A robot's lift carriage climbs two vertical rails and carries a telescopic tray ahead of them. This part joins the right rail's two blocks to the tray's bed. Sizes run forward and up from the lower block's centre.

- Blocks: the second is 159.7 mm up; each has M5 threads on a 32 x 36 mm grid.
- Yoke behind: M6 threads 30.7 mm back, at 12.5, 64.5, 124.5 and 176.5 up. Below -9.4 it fills the space from 24.3 mm back.
- Lift nut's bracket, outside: M5 threads 35 and 77 forward, at -12.6 and 1.4.
- Bed's cross bars: M6 threads 139 and 339 forward, at -40.4 and -18.4.
- A 10 mm bush for a screw, 91 forward, at -25.6.
- Load: 150 N m, tipping forward, and 570 N up at the nut's bracket.
- A moving jaw passes inside, 6.2 mm from the blocks' face.
- 30 a year.

Only 6.2 mm lies between the blocks and the jaw, so the part must be a thin flat plate, and stiff. I use 4.76 mm S235, laser cut and zinc plated; steel is three times as stiff as aluminium at this thickness.

It is L-shaped. The upright is 66 mm wide and takes both blocks. The arm is 84 mm deep for most of its length and tapers to 56 mm at the front, where the moment has run out. The load pushes the upper block forward and the lower one back with 150 N m / 0.16 m = 940 N. Where the upright meets the arm, 125 mm below the upper block, that gives 34 MPa.

The jaw clears the inner face by 1.5 mm, so the block, bracket and yoke screws are countersunk there; an M5 button head would stand out 2.75 mm. The cross bars' screws enter from outside. The lower rear corner is cut back for the yoke. The bush's seat is reamed.

The part in build123d (millimetres):

```python
"""Right cheek. x runs forward and y up, with the lower block's centre at (-101, 435.55). The outer face, which lies on the blocks, is at z = 0, and the inner one at -4.76."""

import math
from build123d import *

PLATE = 4.76
THICK = 6.35
CLEAR = {3: 3.4, 4: 4.5, 5: 5.5, 6: 6.6, 8: 9, 12: 13}
BEAM_Y = (-116, 215)
SHORT_BLOCK_H = 13
REAR_POST = (277, BEAM_Y[0])
LIFT = (-0.8, 112)
LIFT_RAIL_Y, LIFT_RAIL_Z, LIFT_RAIL_L = REAR_POST[1] + 15, 571, 360
LIFT_OVERRUN = 5
RAILS = {  # width, height, waist, hole pitch, screw, counterbore, its depth; block: top, gap, width, body, flange, length, steel length, holes along, across, thread, its depth
    20: ((20, 17.5, 14.6, 60, 5, 9.5, 8.5), (30, 4.6, 44, 44, 8, 77.5, 50.5, 36, 32, 5, 6)),
    15: ((15, 15, 11, 60, 4, 7.5, 5.3), (24, 4.3, 47, 32, 8.9, 61.4, 39.4, 30, 38, 5, 8.9)),
    12: ((12, 8, 10, 25, 3, 6, 4.5), (13, 3, 27, 27, 4, 45.4, 32.4, 20, 20, 3, 3.5))}
LIFT_BLOCK_Z = [LIFT_RAIL_Z + way * ((LIFT_RAIL_L - RAILS[20][1][5]) / 2 - LIFT_OVERRUN) - end for way, end in zip((-1, 1), LIFT)]
SCREW_AT = (256.5, -45)
NUT_Z = 416
NUT_BRACKET_BOLTS = [(SCREW_AT[1] + y, NUT_Z + z) for y in (-21, 21) for z in (7, 21)]
CHEEK_STEP, CHEEK_TOP = 470, LIFT_BLOCK_Z[1] + 28
CHEEK_TAPER_Y = 150  # a cheek's arm keeps its full depth this far
YOKE_Y = -138
YOKE_T = 12.7
YOKE_BOLT_Z = (448, 500, 560, 612)
TRAY_TOP = 490
STAGE_GAP = 24
TRAY_Z = TRAY_TOP - PLATE
MIDDLE_TOP = TRAY_Z - STAGE_GAP
MIDDLE_Z = MIDDLE_TOP - THICK
BED_TOP = MIDDLE_Z - STAGE_GAP
BED_Z = BED_TOP - PLATE
CROSS_BAR = (20, 40)
CROSS_Y = (38, 238)
CROSS_PITCH = 22
CROSS_Z = BED_Z - CROSS_BAR[1] / 2
CROSS_BOLTS = [(y, CROSS_Z + k * CROSS_PITCH / 2) for y in CROSS_Y for k in (-1, 1)]
JAW_SCREW = (-10, 410)
JAW_FOOT_Z = BED_TOP + SHORT_BLOCK_H
WORM_HOLES = [(x, y) for x in (-22, 13) for y in (-15, 15)]
CHEEK_WAY = (-45, 416)
CABLE_BUSH = (22, 26, 8, 30)  # bore, outside, length, flange: an M12 plug passes it
X, Y, Z = Vector(1, 0, 0), Vector(0, 1, 0), Vector(0, 0, 1)
UP = (Align.CENTER, Align.CENTER, Align.MIN)


def outline(corners):
    """A face from corners (x, y) or (x, y, radius)."""
    runs = []
    for k, corner in enumerate(corners):
        p, radius = Vector(corner[:2]), corner[2] if len(corner) > 2 else 0
        a, b = ((Vector(corners[n % len(corners)][:2]) - p).normalized() for n in (k - 1, k + 1))
        half = math.radians(a.get_angle(b)) / 2
        leg = radius / math.tan(half)
        runs.append((p + a * leg, p + (a + b).normalized() * (radius / math.sin(half) - radius), p + b * leg) if radius else (p,))
    edges = []
    for run, after in zip(runs, runs[1:] + runs[:1]):
        edges += [Edge.make_three_point_arc(*run)] if len(run) > 1 else []
        edges += [Edge.make_line(run[-1], after[0])] if (run[-1] - after[0]).length > 1e-6 else []
    face = Face(Wire(edges))
    return face if face.normal_at().Z > 0 else -face


def prism(face, axis, start, end, mode=Mode.ADD):
    """Extrudes a face drawn as (x, y), (y, z) or (x, z) along the third axis."""
    plane = {"z": Plane.XY.offset(start), "x": Plane.YZ.offset(start), "y": Plane.XZ.offset(-start)}[axis]
    return extrude(plane * face, amount=abs(end - start), dir={"x": X, "y": Y, "z": Z}[axis] * math.copysign(1, end - start), mode=mode)


def at(point, way=Z, across=None):
    """A place whose z points this way."""
    return Location(Plane(Vector(point), x_dir=across or (X if abs(Vector(way).X) < 0.5 else Y).cross(Vector(way)).cross(Vector(way)) * -1, z_dir=way))


def holes(points, way, d, depth):
    """Holes from these points on a face, going this way."""
    with Locations(*[at(p, way) for p in points]):
        Cylinder(d / 2, depth, align=UP, mode=Mode.SUBTRACT)


def sunk(points, way, d, depth, below=0):
    """Countersunk holes for ISO 10642 heads that lie flush, or so far below the face."""
    top, r = 1.12 * d + 0.05 + below, CLEAR[d] / 2
    with Locations(*[at(p, way) for p in points]):
        add(turned([(0, 0), (top, 0), (r, top - r), (r, depth), (0, depth)]), mode=Mode.SUBTRACT)


def turned(profile):
    """A solid of revolution about z from (radius, z) corners."""
    return Solid.revolve(Plane.XZ * outline(profile), 360, Axis.Z)


def level(points, z):
    return [(x, y, z) for x, y in points]


def grid(along, across, centre=(0, 0)):
    return [(centre[0] + i * along / 2, centre[1] + k * across / 2) for i in (-1, 1) for k in (-1, 1)]


LIFT_BLOCK_BOLTS = [p for z in LIFT_BLOCK_Z for p in grid(32, 36, (LIFT_RAIL_Y, z))]
JAW_MOTOR_BOLTS = [(JAW_SCREW[0] + y, JAW_SCREW[1] - x) for x, y in WORM_HOLES]
YOKE_MID = YOKE_Y + YOKE_T / 2
YOKE_BOLTS = [(YOKE_MID, z) for z in YOKE_BOLT_Z]
driven = True

low, back, front, arm, tab = BED_Z - CROSS_BAR[1], YOKE_Y + YOKE_T + 0.5, LIFT_RAIL_Y + 24, JAW_FOOT_Z - 2, YOKE_BOLT_Z[0] - 11
end = CROSS_Y[1] + 11
with BuildPart() as plate:
    prism(outline([(back, low, 3), (end, low, 3), (end, arm, 10), (CHEEK_TAPER_Y, CHEEK_STEP, 40), (front, CHEEK_STEP, 6),
                   (front, CHEEK_TOP, 6), (YOKE_Y - 5, CHEEK_TOP, 6), (YOKE_Y - 5, tab, 4), (back, tab, 3)]), "z", -PLATE, 0)
    sunk(level(LIFT_BLOCK_BOLTS + NUT_BRACKET_BOLTS * driven, -PLATE), Z, 5, PLATE)
    sunk(level(YOKE_BOLTS, -PLATE), Z, 6, PLATE)
    holes(level(CROSS_BOLTS, 0), -Z, CLEAR[6], PLATE)
    holes(level([JAW_SCREW], 0), -Z, 10 if driven else 13.5, PLATE)
    if not driven:
        holes(level(JAW_MOTOR_BOLTS, 0), -Z, CLEAR[4], PLATE)
        holes(level([CHEEK_WAY], 0), -Z, CABLE_BUSH[1], PLATE)

result = plate.part
```
